Wind blowing through the gap under a griddle plate can put out the burners. This part shields the front of that gap.

Datum: the plate's underside, mid-width, z up.
- It is fixed for good under the mild-steel plate, without holes in it, square to it and 24 mm behind the body's front edge.
- Sheet below: 31 mm under the plate.
- Side shields stand at each end, with inner faces at x = ±249.4 mm.
- When the plate is fitted, it tilts 3° about its front pins, 42 mm behind this part, and the front dips.
- Burner tubes run front to back at x = ±59 and ±177 mm. A long match must reach each one with the plate in place.
- Up to 300 °C, greasy, outdoors.
- One per griddle, 100,000 a year.

A flat strip does this job. It is 1.2 mm mild steel S235, like the plate: it welds readily, grows with the plate when hot, and is oiled with it after welding. One stroke pierces and blanks it.

The height comes from the tilt. The front dips 42 x tan 3° = 2.2 mm while the plate is being fitted, so a strip 27 mm high, with 4 mm beneath it, clears the sheet below and still closes most of the gap. Its 490 mm length leaves 4.4 mm to each side shield.

Four slots, 26 mm wide and 13 mm high, are centred on the burner tubes. They are wide enough to steer a match, and 6 mm of metal remains below them to keep the lower edge in one piece.

CAD program (FreeCAD, mm):

```python
"""Skirt."""

import FreeCAD as App
import Part
from FreeCAD import Vector

KNOB_X = 118
LEG_X = KNOB_X / 2
SKIRT_W = 490
SKIRT_H = 27
SKIRT_T = 1.2
MATCH_HOLE = (26, 13)
MATCH_Z = -14.5
SIDES = (-1, 1)
LEGS = [s * KNOB_X + k * LEG_X for s in SIDES for k in SIDES]


def slot(x, z, length, width):
    r = width / 2
    c = length / 2 - r
    a = Vector(x - c, 0, z + r)
    b = Vector(x + c, 0, z + r)
    d = Vector(x + c, 0, z - r)
    e = Vector(x - c, 0, z - r)
    wire = Part.Wire([
        Part.LineSegment(a, b).toShape(),
        Part.Arc(b, Vector(x + length / 2, 0, z), d).toShape(),
        Part.LineSegment(d, e).toShape(),
        Part.Arc(e, Vector(x - length / 2, 0, z), a).toShape(),
    ])
    return Part.Face(wire).extrude(Vector(0, SKIRT_T, 0))


skirt = Part.makeBox(SKIRT_W, SKIRT_T, SKIRT_H, Vector(-SKIRT_W / 2, 0, -SKIRT_H))
for leg in LEGS:
    skirt = skirt.cut(slot(leg, MATCH_Z, *MATCH_HOLE))

result = skirt
Part.show(result)
```
